Two lift arms at the back of a tractor must rise together, and two hydraulic cylinders push them. Your part is the cross member that joins all four.

From the centre line: the arms are 38 mm plates centred at ±505, cut to fit round your part. The cylinders act at ±370, each between two welded lugs 25 thick and 62 apart. Their pins are 124 from your part's axis, and a cylinder's eye of 80 diameter swings round each pin.

Each cylinder can push with 200 kN when the relief valve opens. At full height its line of force passes 100 from your axis, so it twists as well as bends. The part is outdoors, and loads come on and off at every headland: the heaviest implement, 8 t at the hooks, takes about 140 kN from each cylinder. Ten a year.

Each cylinder pushes 135 inboard of its arm: 200 kN × 0.135 = 27 kNm of bending. At full height there is 200 × 0.1 = 20 kNm of torsion too, between cylinder and arm. Bending with torsion calls for a round tube.

The cylinder's eye comes within 84 of the axis, so the radius must stay below that. I take 120 outside and 90 inside. Its modulus of 116,000 mm³ gives 233 MPa in bending and 86 in shear, 277 combined, against a yield of 355 for S355. A 10 mm wall would reach 365.

Yield covers the single worst push, but not the lifts at every headland. There 140 kN gives 19 kNm and 163 MPa in bending, and the lugs' welds sit where it is full. A fillet weld across the tube bears 2 million changes of about 71 MPa, and its life falls with the cube of the stress. That leaves 165,000 of the heaviest lifts, or 11,000 hours at 15 an hour, which is little to spare. So the toes of the lugs' welds on the tube must be ground smooth, which about doubles their life, and be looked over for cracks at every yearly service.

The length is 1,048, so the ends are flush with the arms' outer faces and can be welded on both sides of each plate. The tube passes through arms and lugs, and has no holes or steps of its own. Two saw cuts make it.

CAD program (OpenSCAD, mm):

```openscad
// Torque tube.

$fn = 192;

T38 = 38.1;
SIDE_X = 474; // outer face of a side frame
FORK_GAP = 62;
REAR_X = SIDE_X + FORK_GAP / 2;
TORQUE_TUBE_D = 120;

outside = TORQUE_TUBE_D;
inside = TORQUE_TUBE_D - 30;
length = 2 * REAR_X + T38;

linear_extrude(height = length)
    difference() {
        circle(d = outside);
        circle(d = inside);
    }
```
